- Holds a drone's folding arm level, without play. A finger releases it while the other hand lifts the arm.
- Datum: the lever's pivot, a 4 mm pin. X outward, Z up, in mm.
- The arm turns about (26, −48) and drops if released. Its 4 mm steel catch pin is at (27, 2.5) when level and moves outward as the arm drops.
- Arm weight puts 160 N on the pin; a 3 g landing, 480 N.
- A spring 6.4 in diameter pushes up with 22 N at X = −13, Z = −1.
- The lever moves in slots 10.4 wide. The hinge block's slot floor is at Z = −8.5 and must stop the lever at 18°; the arm's is at Z = −6 up to X = 37.5, and its top at −3 beyond.
- Inboard of the pivot, a plate lies at Z = 5.
- If vibration lifts the lever, the arm must not fall.
- Outdoors; 800 a year.

A small hook carries the arm, so I mill it from 7075, 10 mm thick for the 10.4 mm slots, and hard anodise it against wear by the steel pin.

The hook's flank is a wedge of 6° to its swing. Its slope of 0.105 is below the friction I expect, so the pin can't push it open, and 1.2 mm of travel remains for wear. Over the pin the neck is about 4.1 mm deep at its weakest. At 480 N it sees about 110 MPa.

Below the wedge is an undercut gullet of 4.2 mm. If the lever is shaken up, the arm sags 1.6° and the pin drops in. A barb then blocks the pin until the arm is lifted back against its stop.

The heel reaches 18 mm inboard and lands on the slot's floor at 18°. The tail is 78 mm long, so release starts at 22 × 13 / 78 = 3.7 N.

The part in CadQuery (millimetres):

```python
"""Latch lever. Origin at its pivot. The heel rides on the spring, the hook wedges behind the catch pin, the tail is lifted by a finger, and the chin lands on the block while the arm is folded."""

import math
import cadquery as cq

DOWEL_D = 4
LATCH_PIVOT, CATCH = (-22, 25), (5, 27.5)
LATCH_W = 10
LATCH_LIFT = 18
LATCH_HOLE = 4.1
LATCH_NECK = 5  # depth of the lever over the catch pin
HOOK_WEDGE, HOOK_TAKE_UP = 6, 1.2  # the hook's flank is a self-locking wedge that draws the arm onto its stop, and has this much travel left
GULLET_D, GULLET_OUT, GULLET_DROP = 4.2, 1.3, 3.1  # its centre, from the pin's: away from the lever's pivot, and down its swing
BARB_DROP, BARB_PLAY = 6.2, 0.25
BLOCK_SLOT_Z = 16.5
SPRING_X, SPRING_Z, SPRING_SEAT_D = -35, (6, 24), 7


def polar(r, angle):
    return r * math.cos(math.radians(angle)), r * math.sin(math.radians(angle))


def turned(point, angle):
    (x, y), (c, s) = point, polar(1, angle)
    return x * c - y * s, x * s + y * c


def near(x, y):
    """Selects the sketch's vertex that lies nearest to this point."""
    return cq.selectors.NearestToPointSelector((x, y, 0))


back, belly, tip, r = 4.5, -3, (78, 10), DOWEL_D / 2
(cos, sin), (wedge_cos, wedge_sin) = polar(1, LATCH_LIFT), polar(1, HOOK_WEDGE)
heel, chin = -(LATCH_PIVOT[1] - BLOCK_SLOT_Z + belly * cos) / sin, BLOCK_SLOT_Z + HOOK_TAKE_UP - LATCH_PIVOT[1]
reach, rise = math.dist(CATCH, LATCH_PIVOT), math.degrees(math.atan2(CATCH[1] - LATCH_PIVOT[1], CATCH[0] - LATCH_PIVOT[0]))


def on_swing(out, drop):
    """Beside the arc that the pin follows as the lever lifts."""
    return polar(reach + out, rise - math.degrees(drop / reach))


flank = [turned((reach + (r - up * wedge_sin) / wedge_cos, up), rise) for up in (r + HOOK_TAKE_UP, -GULLET_DROP)]
barb = [on_swing(r + BARB_PLAY, drop) for drop in (GULLET_DROP + 1, BARB_DROP)]
crown = flank[0][1]
outline = [(heel, belly), (0, -back), (14, -back), (19, chin), (21, chin), (22.5, crown), *flank, *barb, (37, 0), tip, (tip[0] - 1, tip[1] + 3),
           (50, 7.5), (36, crown + LATCH_NECK), (26, crown + LATCH_NECK), (6, back), (heel, back - 1)]
side = (
    cq.Sketch()
    .polygon([*outline, outline[0]])
    .vertices(near(*flank[0]) + near(22.5, crown)).fillet(1.6).reset()
    .vertices(near(14, -back) + near(50, 7.5) + near(6, back)).fillet(6).reset()
    .vertices(near(*tip) + near(tip[0] - 1, tip[1] + 3)).fillet(1.2).reset()
    .push([on_swing(GULLET_OUT, GULLET_DROP)]).circle(GULLET_D / 2, mode="s").reset()
    .push([(0, 0)]).circle(LATCH_HOLE / 2, mode="s").reset()
)
spring_seat = (
    cq.Workplane("XY", origin=(SPRING_X - LATCH_PIVOT[0], 0, SPRING_Z[1] - LATCH_PIVOT[1]))
    .circle(SPRING_SEAT_D / 2)
    .extrude(-2 * back)
)
lever = cq.Workplane("XZ", origin=(0, LATCH_W / 2, 0)).placeSketch(side).extrude(LATCH_W).cut(spring_seat)

result = lever
```
